A gear pinion sits on a 25 mm keyed shaft and must not slide off its end. This part, 40 a year, holds it there under an M8 button-head screw in the shaft's end. The pinion's face has a recess 34 mm across and 8 mm deep, with a 0.8 mm fillet at its floor, and the shaft ends 0.5 mm below that floor. The teeth are straight, so the force along the shaft is little more than the pinion's weight. The place is greasy and damp.

The washer must press on the pinion and not on the shaft, which ends 0.5 mm short for that purpose. An outside diameter of 32 mm would leave a bearing ring 3.5 mm wide round the 25 mm bore. Centred, it would also stay 1 mm inside the recess wall, and its edge would clear the 0.8 mm fillet by 0.2 mm. But the 9 mm hole lets the washer sit 0.5 mm off centre on the screw; a 32 mm washer's edge would then run 0.3 mm onto the fillet, and it wouldn't lie flat. The outside diameter is therefore 31 mm: that keeps the edge 1 mm from the wall and 0.2 mm clear of the fillet even off centre, and leaves a bearing ring 3 mm wide when centred.

It is laser-cut from 4.76 mm S235 plate and zinc plated. That thickness sinks fully into the 8 mm recess. The 9 mm hole is a normal clearance for M8. With so little axial force, neither hardening nor a turned shoulder is needed.

CAD program (FreeCAD, mm):

```python
"""Pinion washer."""

import FreeCAD as App
import Part
from FreeCAD import Vector

T5 = 4.76
CLEAR = {3: 3.4, 4: 4.5, 5: 5.5, 6: 6.6, 8: 9, 10: 11, 12: 13.5, 20: 21}
PINION_RECESS_D = 34

washer = Part.makeCylinder((PINION_RECESS_D - 3) / 2, T5)  # clears the fillet of the recess even off centre on the screw
washer = washer.cut(Part.makeCylinder(CLEAR[8] / 2, T5 + 2, Vector(0, 0, -1)))

result = washer
Part.show(result)
```
